Toy robot cubes are joined by hand with a quarter-symmetric twist joint that also carries four electrical lines. This is the male side. Heights are from the cube's outer face, outward positive, in mm.

Requirements:
- 20,000 a year, in moulds without slides.
- Sits in a housing opening 35.4 wide. In one housing its two sides, beyond 15.4 from the centre along one axis, close in from -0.87 on a cone that would be 30 wide at -1.8; elsewhere it runs straight through. In the other, flat flanks at 45° narrow it along one axis, from -0.7 to 33.1 wide at -1.85. Corner slots behind the wall run from -1.6 to -3.0 and end 14.25 from the centre along one axis, no nearer along the other.
- Enters a socket of 16.4 bore. Its four lugs on the diagonals reach in to 14.4 across, are 40° wide and 1.5 thick, and have a notch 0.25 deep in the middle of their undersides, 1 wide at its floor with 35° flanks.
- Clicks home after 45° of turn with at most 0.5 N m, and stays there.
- Four spring pins with 1.0 barrels stand at x = 0, 1.6, 3.2 and 4.8 on a board at -3.4, and their barrels end at 2.6. Knocks on them mustn't reach the solder.
- The board has holes of 1.7 at (±10.6, 0) and is 0.8 thick.

Something has to give as the joint clicks, and I let the plate do it. It is moulded in polycarbonate and sunk by 0.5 mm in the middle, so there is room for it to spring toward the socket.

The barrel is 14 mm across and 2.8 mm high. Four lugs reach 16 mm, so each overlaps a socket lug by 0.8 mm. A ridge 0.25 mm high with 35° flanks drops into the notch, and ramps at both ends of the lug lead it on in either direction. The turning effort is still to be tested.

Windows through the plate lie under the lugs. Blades of the mould's core pass through them and form the undersides, so no slide is needed.

The barrel's end wall is 1.35 mm thick, with four 1.1 mm holes that hold the pins' barrels near their tips. A knock sideways then goes into the plastic. Four ears fill the corner slots, and two melted pegs hold the board.

The rim's straight land is 0.7 mm deep. With 0.8 mm its back edge, 17.6 mm out, would just touch the 45° flanks of the second housing. At -0.7 the flanks are 17.7 mm out, which leaves 0.1 mm there.

CAD program (build123d, mm):

```python
"""Plug face."""

import math
from build123d import *

DRAFT = 0.5
BOARD_T = 0.8
LEAD_IN = 0.3
SLIP = 0.05
FACE_R = 17.6
FACE_T = 1.7
FACE_LAND = 0.7  # at 0.8 the rim's back edge would touch the 45° flanks of the second housing
FACE_BACK_R = 15
EAR, EAR_BACK = 14.1, 2.9
BORE_R = 8.2
LUG_T = 1.5
LUG_ANGLE = 40
HUB_R, BOARD_DEPTH = 9.4, 3.4
BOARD_BACK = BOARD_DEPTH + BOARD_T
PLUG_R, PLUG_LUG_R, PLUG_H, PLUG_WALL = 7, 8, 2.8, 1.35
CROSS_AT = 10
CROSS_L = 4.4
DETENT_H, DETENT_TIP, DETENT_FLANK, SINK, SINK_R = 0.25, 1, 35, 0.5, 16.2
DETENT_ROOT = DETENT_TIP + 2 * DETENT_H / math.tan(math.radians(DETENT_FLANK))
STAKE_AT, STAKE_D, STAKE_HEAD_D, STAKE_HEAD_H = 10.6, 1.6, 2.6, 0.5
CONTACT_PITCH, CONTACTS = 1.6, 4
BARREL_D, BARREL_LEAD_IN = 1, 0.1  # of a spring pin


def four(x, y):
    return [(x, y), (-x, y), (-x, -y), (x, -y)]


def polar(r, angle):
    return r * math.cos(math.radians(angle)), r * math.sin(math.radians(angle))


def drafted(sketch, root, tip, mode=Mode.ADD, draft=DRAFT):
    """Extrudes a sketch from the height root to the height tip, narrowing toward the tip by the draft."""
    solids = [Solid.extrude(Pos(0, 0, root) * face, (0, 0, tip - root)) for face in sketch.faces()]
    if draft:
        neutral = Plane((0, 0, root), z_dir=(0, 0, tip - root))
        solids = [s.draft([f for f in s.faces() if abs(f.normal_at().Z) < 0.5], neutral, draft) for s in solids]
    add(solids, mode=mode)


def straight(sketch, root, tip, mode=Mode.ADD):
    drafted(sketch, root, tip, mode, draft=0)


def discs(places, r):
    with BuildSketch() as sketch:
        with Locations(*places):
            Circle(r)
    return sketch.sketch


def patch(x0, x1, y0, y1, r=0):
    with BuildSketch() as sketch:
        with Locations(((x0 + x1) / 2, (y0 + y1) / 2)):
            Rectangle(abs(x1 - x0), abs(y1 - y0))
        if r:
            fillet(sketch.vertices(), r)
    return sketch.sketch


def quartered(x0, x1, y0, y1, r=0):
    """A rectangle and its mirror images in both axes."""
    with BuildSketch() as sketch:
        for sx, sy in four(1, 1):
            add(patch(sx * x0, sx * x1, sy * y0, sy * y1, r))
    return sketch.sketch


def sectors(r0, r1, a0, a1, turns):
    with BuildSketch() as sketch:
        for turn in turns:
            a, b, c = a0 + turn, (a0 + a1) / 2 + turn, a1 + turn
            with BuildLine():
                ThreePointArc(polar(r1, a), polar(r1, b), polar(r1, c))
                Line(polar(r1, c), polar(r0, c))
                ThreePointArc(polar(r0, c), polar(r0, b), polar(r0, a))
                Line(polar(r0, a), polar(r1, a))
            make_face()
    return sketch.sketch


def turned(points, mode=Mode.ADD):
    """Revolves an outline of (radius, height) points about Z."""
    with BuildSketch(Plane.XZ) as section:
        Polygon(*points, align=None)
    revolve(section.sketch, Axis.Z, mode=mode)


DIAGONALS = (45, 135, 225, 315)
STAKES = [(-STAKE_AT, 0), (STAKE_AT, 0)]
PINS = [(k * CONTACT_PITCH, 0) for k in range(CONTACTS)]


def face_plate():
    """The round plate, with four ears that lie behind the housing's wall. The socket's plate has the same ears,
    which there close the backs of four cross-shaped holes; CROSS_AT and CROSS_L are the place and length of these."""
    turned([(0, 0), (FACE_R, 0), (FACE_R, -FACE_LAND), (FACE_BACK_R, -FACE_T), (0, -FACE_T)])
    ear_from = CROSS_AT - CROSS_L / 2 - 0.4
    ears = quartered(ear_from, EAR, ear_from, EAR, 0.8)
    with BuildSketch() as roots:
        add(ears)
        Circle(FACE_R, mode=Mode.INTERSECT)
    straight(ears, -FACE_T, -EAR_BACK)
    straight(roots.sketch, -FACE_LAND, -FACE_T)


def board_hub():
    turned([(BORE_R, -FACE_T), (HUB_R + 0.1, -FACE_T), (HUB_R, -BOARD_DEPTH), (BORE_R + 0.1, -BOARD_DEPTH)])


def stakes(staked):
    """Two pegs that carry the board; their ends are melted down to heads."""
    straight(discs(STAKES, STAKE_D), -FACE_T, -BOARD_DEPTH)
    straight(discs(STAKES, STAKE_D / 2), -BOARD_DEPTH, -BOARD_BACK)
    if staked:
        straight(discs(STAKES, STAKE_HEAD_D / 2), -BOARD_BACK, -BOARD_BACK - STAKE_HEAD_H)
    else:
        straight(discs(STAKES, STAKE_D / 2), -BOARD_BACK, -BOARD_BACK - STAKE_HEAD_H * (STAKE_HEAD_D / STAKE_D) ** 2)


def lug_windows():
    """The room under the plug's lugs, open through the plate so that the mould needs no slide."""
    with BuildPart() as part:
        drafted(sectors(PLUG_R - 0.15, BORE_R - 0.03, -LUG_ANGLE / 2 - 1.5, LUG_ANGLE / 2 + 1.5, DIAGONALS), -FACE_T - SINK, LUG_T, draft=1)
    return part.part


def lug_outline(turns=DIAGONALS):
    return sectors(PLUG_R - 0.5, PLUG_LUG_R, -LUG_ANGLE / 2, LUG_ANGLE / 2, turns)


def across_lug(half):
    """A prism that runs out along +x through a lug; half is one side of its section, as (y, z) points."""
    with BuildPart() as part:
        with BuildSketch(Plane.YZ.offset(PLUG_R - 1)):
            Polygon(*half, *[(-y, z) for y, z in half[::-1]], align=None)
        extrude(amount=BORE_R - PLUG_R + 0.9, dir=(1, 0, 0))
    return part.part


def plug():
    """Bayonet plug with a hole for each spring pin. Each lug has a ramp at both ends and a ridge that drops into a notch
    under the socket's lug; the plate is sunk in the middle, so that it can spring as the ridges ride over."""
    turned([(0, 0), (SINK_R, 0), (HUB_R, -SINK), (0, -SINK)], Mode.SUBTRACT)
    turned([(0, -FACE_T), (FACE_BACK_R - 1, -FACE_T), (HUB_R + 2.4, -FACE_T - SINK), (0, -FACE_T - SINK)])
    turned([(0, -SINK), (PLUG_R, -SINK), (PLUG_R, PLUG_H - 0.5), (PLUG_R - LEAD_IN, PLUG_H), (0, PLUG_H)])
    add(lug_windows(), mode=Mode.SUBTRACT)
    with BuildPart() as lug:
        straight(lug_outline([0]), LUG_T - DETENT_H, PLUG_H)
        add(across_lug([(DETENT_TIP / 2, LUG_T - DETENT_H), (DETENT_ROOT / 2, LUG_T), (2, LUG_T), (3, LUG_T + DETENT_H), (3, PLUG_H)]), mode=Mode.INTERSECT)
    add([Rot(0, 0, turn) * lug.part for turn in DIAGONALS])
    turned([(PLUG_LUG_R - LEAD_IN, PLUG_H), (PLUG_LUG_R + 0.1, PLUG_H), (PLUG_LUG_R + 0.1, PLUG_H - LEAD_IN - 0.1)], Mode.SUBTRACT)
    drafted(discs([(0, 0)], PLUG_R - PLUG_WALL), -FACE_T - SINK, PLUG_H - PLUG_WALL, Mode.SUBTRACT, draft=1)
    # The holes hold the barrels by their upper ends, so that a knock on a plunger doesn't reach the solder
    straight(discs(PINS, BARREL_D / 2 + SLIP), PLUG_H, 0, Mode.SUBTRACT)
    drafted(discs(PINS, BARREL_D / 2 + SLIP + BARREL_LEAD_IN), PLUG_H - PLUG_WALL, PLUG_H - PLUG_WALL + LEAD_IN, Mode.SUBTRACT, draft=20)


staked = True

with BuildPart() as part:
    face_plate()
    plug()
    board_hub()
    stakes(staked)

result = part.part
```
